All running gear on the right of a tracked pool robot hangs on this part, under water and in grit. From the robot's centre plane (x), its middle (y, rearward) and the unloaded floor line (z), it carries clip-in bushes, 31 mm outside, for the rollers at y ±145, z 54; an idler on a 10 × 12 × 12 mm sleeve at (100.4, 80.8), loaded with 294 N when the track jams; a flanged pinion bearing, 17 mm outside and 17 long, at (67, 100.9); and 20.5 mm wide belt guides with 10.3 mm bores at (49, 125), (0, 32.7) and (−58, 32.7), from x 174 to 194.5 and loaded with 50 N. The gears run from x 160 to 171; chassis bosses end at x 167.5 at (−72, 78), (−28, 52), (25, 110) and (72, 50), the chassis wall has a 22.3 mm hole round the pinion axis, and an outer cover seats at x 195 and screws on at (49, 125) and (0, 75). The loaded track's underside is at z 11.6; 30,000 a year.

Every axis belongs to one part, so one mould fixes all gear centres. It is ABS, injection moulded as a tray with a 2.8 mm wall, whose rim stiffens it and surrounds the gears.

The pinion's boss reaches inward through the chassis wall. It holds the whole length of the bearing and sets the tray in line with the motor shaft. The bushes snap into tapered bosses.

The idler's sleeve is pressed onto a moulded post with a 5 mm core. With 294 N acting 5.8 mm from its root, the plastic sees 294 × 5.8 / 92 = 19 MPa. The guide posts step from 16 mm to 10 mm, and the step sets the guides' place along x. The cover's two screws bite into post ends.

The chassis bosses enter sockets in the tray, which keeps the screws short. The lower edge lies at z 18, which leaves 6.4 mm above the pool floor when the track bears.

CAD program (CadQuery, mm):

```python
"""Right side support. Its x, y and z are the robot's y, z and x, from the same origin, so UP is outward."""

import math
import cadquery as cq

UP, DOWN = (0, 0, 1), (0, 0, -1)
SIDES = (1, -1)
DRAFT = 0.6  # bosses, ribs and bores
WALL_DRAFT = 1
LAND = 2.5  # the straight part of a moulded press fit
SKIN = 2.5  # the outer cover's wall, and the skin over the posts' cores
SKIN_COVE = 1.2
BIG = dict(d=4.2, length=16, pilot=3.3, clear=4.6, boss=9)
SMALL = dict(d=2.9, length=9.5, pilot=2.3, clear=3.2, boss=6.2)
AXLE_Y = 145
BRUSH_R = 54
AXLE_Z = BRUSH_R
BUSH_D = 31
BUSH_SEAT_X = 164.2
BELT_TIP_R = 34.3
GUIDE_R = 13
GUIDE_X = 174
APEX = (49, 125)
LOW_GUIDE_Z = AXLE_Z - BELT_TIP_R + GUIDE_R
LOW_GUIDES = [(-58, LOW_GUIDE_Z), (0, LOW_GUIDE_Z)]
GUIDES = [APEX, *LOW_GUIDES]
POST_D = 10
POST_BASE_D = 16
SUPPORT_X, SUPPORT_RIM_X, SUPPORT_R, SUPPORT_WALL = 155.5, 172, 38.5, 2.8
SUPPORT_LIFT = 2.5  # its outline stands this much above the axles, which leaves 6.4 under it when the tracks bear
SUPPORT_SCREWS, SUPPORT_SEAT_X = [(-72, 78), (-28, 52), (25, 110), (72, 50)], 167.5
COVER_X = 200
DIMPLE = 2.5
POST_END_X = COVER_X - SKIN - DIMPLE
COVER_SCREW = (0, 75)
NOTCH = [(45, 8), (61, 30), (92, 30), (102, 8)]
MODULE = 2
GEAR_X = 160
GEAR_W = 11
ROLLER_TEETH, IDLER_TEETH, PINION_TEETH, TRAIN_ANGLE = 30, 22, 17, 149
PINION_BUSH, PINION_BOSS_D = (15, 17, 17, 23, 1), 22  # a flanged plain bearing: bore, outside, length, flange and its thickness
IDLER_SLEEVE, IDLER_HUB_D = (10, 12, 12), 17  # bore, outside, length
RIB = 1.8


def slope(degrees):
    return math.tan(math.radians(degrees))


def polar(r, degrees, about=(0, 0)):
    return about[0] + r * math.cos(math.radians(degrees)), about[1] + r * math.sin(math.radians(degrees))


IDLER = polar(MODULE * (ROLLER_TEETH + IDLER_TEETH) / 2, TRAIN_ANGLE, (AXLE_Y, AXLE_Z))
PINION = polar(MODULE * (IDLER_TEETH + PINION_TEETH) / 2, TRAIN_ANGLE, IDLER)


def cone(at, way, d, length, draft=DRAFT):
    """A boss or a core pin, d across at its foot, that narrows along its way."""
    return cq.Solid.makeCone(d / 2, d / 2 - length * slope(draft), length, cq.Vector(*at), cq.Vector(*way))


def rod(at, way, d, length):
    return cq.Solid.makeCylinder(d / 2, length, cq.Vector(*at), cq.Vector(*way))


def landed(at, way, d, length, draft=WALL_DRAFT):
    """For a press fit: straight for a short land, and drafted from there on."""
    lean, up = (length - LAND) * slope(draft), way[2]
    return (
        cq.Workplane("XZ", origin=at)
        .polyline([(0, 0), (d / 2, 0), (d / 2, up * LAND), (d / 2 - lean, up * length), (0, up * length)])
        .close()
        .revolve(360, (0, 0, 0), (0, 1, 0))
    )


def pad(xs, ys, zs, draft=DRAFT):
    """A rib that has these sizes at the first z and narrows toward the second."""
    (x0, x1), (y0, y1) = xs, ys
    return (
        cq.Workplane("XY", origin=((x0 + x1) / 2, (y0 + y1) / 2, zs[0]))
        .rect(x1 - x0, y1 - y0)
        .extrude(zs[1] - zs[0], taper=draft)
    )


def around(middle, size):
    return middle - size / 2, middle + size / 2


def track_runs():
    """The belt's three bends, anticlockwise: centre, how much smaller its radii are than on a wheel, and the angles of the wrap."""
    bends = [((AXLE_Y, AXLE_Z), 0), (APEX, BELT_TIP_R - GUIDE_R), ((-AXLE_Y, AXLE_Z), 0)]
    normals = []
    for (a, less_a), (b, less_b) in zip(bends, bends[1:] + bends[:1]):
        normals.append(math.degrees(math.atan2(b[1] - a[1], b[0] - a[0]) - math.acos((less_b - less_a) / math.dist(a, b))))
    return [(c, less, normals[k - 1], normals[k - 1] + (normals[k] - normals[k - 1]) % 360) for k, (c, less) in enumerate(bends)]


def track_outline(r, lift=0):
    """The face inside the line that runs round the wheels at radius r."""
    runs = [((y, z + lift), less, start, end) for (y, z), less, start, end in track_runs()]
    outline = cq.Sketch()
    for (c, less, start, end), (c2, less2, start2, _) in zip(runs, runs[1:] + runs[:1]):
        outline = outline.arc(c, r - less, start, end - start)
        outline = outline.segment(polar(r - less, end, c), polar(r - less2, start2, c2))
    return outline.assemble()


def notch(grow=0):
    """The notch's corners, with its top and sides moved out by grow."""
    (x0, y0), (x1, y1), (x2, y2), (x3, y3) = NOTCH
    left, right = (x1 - x0) / (y1 - y0), (x3 - x2) / (y2 - y3)
    return [
        (x0 - grow * math.hypot(1, left), y0),
        (x1 - grow * (math.hypot(1, left) - left), y1 + grow),
        (x2 + grow * (math.hypot(1, right) - right), y2 + grow),
        (x3 + grow * math.hypot(1, right), y3),
    ]


def support_outline(inset=0):
    corners = notch(inset)
    bottom, top = AXLE_Z + SUPPORT_LIFT - SUPPORT_R + inset, corners[1][1]
    return (
        track_outline(SUPPORT_R - inset, SUPPORT_LIFT)
        .polygon([*corners, corners[0]], mode="s")
        .vertices(cq.selectors.BoxSelector((30, top - 1, -1), (120, top + 1, 1)))
        .fillet(5 + inset)
        .reset()
        .vertices(cq.selectors.BoxSelector((30, bottom - 1, -1), (120, bottom + 1, 1)))
        .fillet(7 - inset)
        .reset()
    )


def support_tray(inset=0):
    rim, floor = SUPPORT_RIM_X + inset / 10, SUPPORT_X + inset
    lean = (rim - floor) * slope(WALL_DRAFT)
    return (
        cq.Workplane("XY")
        .placeSketch(
            support_outline(inset + lean).moved(cq.Location(cq.Vector(0, 0, floor))),
            support_outline(inset).moved(cq.Location(cq.Vector(0, 0, rim))),
        )
        .loft(ruled=True)
        .faces("<Z")
        .edges()
        .fillet(5 - inset)
    )


PINION_BUSH_X = GEAR_X - 0.3 - PINION_BUSH[2]  # its inner end
IDLER_SLEEVE_X = GEAR_X - 0.3


def make_support_right():
    floor, shoulder, bush_seat = SUPPORT_X + SUPPORT_WALL - 0.5, GUIDE_X - 0.3, PINION_BUSH_X + PINION_BUSH[2] - PINION_BUSH[4]
    part = support_tray().cut(support_tray(SUPPORT_WALL))

    bosses = [cone((s * AXLE_Y, AXLE_Z, BUSH_SEAT_X), DOWN, BUSH_D + 5.4, BUSH_SEAT_X - floor, -WALL_DRAFT) for s in SIDES]
    bosses += [cone((y, z, SUPPORT_SEAT_X + SUPPORT_WALL), DOWN, BIG["boss"] + 5.4, SUPPORT_SEAT_X + SUPPORT_WALL - floor, -WALL_DRAFT) for y, z in SUPPORT_SCREWS]
    for y, z in (*GUIDES, COVER_SCREW):
        bosses += [cone((y, z, shoulder), DOWN, POST_BASE_D, shoulder - floor, -WALL_DRAFT), cone((y, z, shoulder), UP, POST_D + 0.2, POST_END_X - shoulder)]
    bosses.append(cone((*PINION, SUPPORT_X), DOWN, PINION_BOSS_D, SUPPORT_X - PINION_BUSH_X))
    for boss in bosses:
        part = part.union(boss)

    # coves where the bosses stand on the tray's floor and under it
    part = (
        part.edges("%CIRCLE")
        .filter(lambda e: e.IsClosed() and SUPPORT_X - 1 < e.Center().z < GEAR_X)
        .fillet(SKIN_COVE)
    )

    for boss in (
        cone((*IDLER, floor), UP, IDLER_HUB_D, IDLER_SLEEVE_X - floor),
        landed((*IDLER, IDLER_SLEEVE_X), UP, IDLER_SLEEVE[0] + 0.08, IDLER_SLEEVE[2] - 0.5, DRAFT),
        cone((*PINION, floor), UP, PINION_BUSH[3] + 1, bush_seat - floor),
        pad((-AXLE_Y + 17, -85), around(AXLE_Z, RIB), (floor, floor + 7)),
        pad((-64, -8), around(COVER_SCREW[1] + 1, RIB), (floor, floor + 7)),
    ):
        part = part.union(boss)

    holes = [cone((s * AXLE_Y, AXLE_Z, SUPPORT_X), UP, BUSH_D, 12, WALL_DRAFT) for s in SIDES]
    holes += [cone((y, z, SUPPORT_SEAT_X), DOWN, BIG["boss"] + 0.3, 15, -WALL_DRAFT) for y, z in SUPPORT_SCREWS]
    holes += [cone((y, z, shoulder - SKIN), DOWN, POST_BASE_D - 5, 20, -WALL_DRAFT) for y, z in (*GUIDES, COVER_SCREW)]
    holes += [rod((y, z, POST_END_X), DOWN, SMALL["pilot"], SMALL["length"]) for y, z in (APEX, COVER_SCREW)]
    holes += [cone((y, z, shoulder - SKIN - 1), UP, 5, POST_END_X - SMALL["length"] - shoulder + 1, WALL_DRAFT) for y, z in (APEX, COVER_SCREW)]
    holes += [cone((y, z, POST_END_X), DOWN, 5, POST_END_X - shoulder - 1) for y, z in LOW_GUIDES]
    holes += [landed((*PINION, bush_seat), DOWN, PINION_BUSH[1] - 0.08, PINION_BUSH[2], -DRAFT), cone((*IDLER, SUPPORT_X), UP, IDLER_SLEEVE[0] - 5, GEAR_X + GEAR_W - 2 - SUPPORT_X)]
    holes += [rod((y, z, SUPPORT_SEAT_X - 1), UP, BIG["clear"], 5) for y, z in SUPPORT_SCREWS]
    for hole in holes:
        part = part.cut(hole)
    return part


result = make_support_right()
```
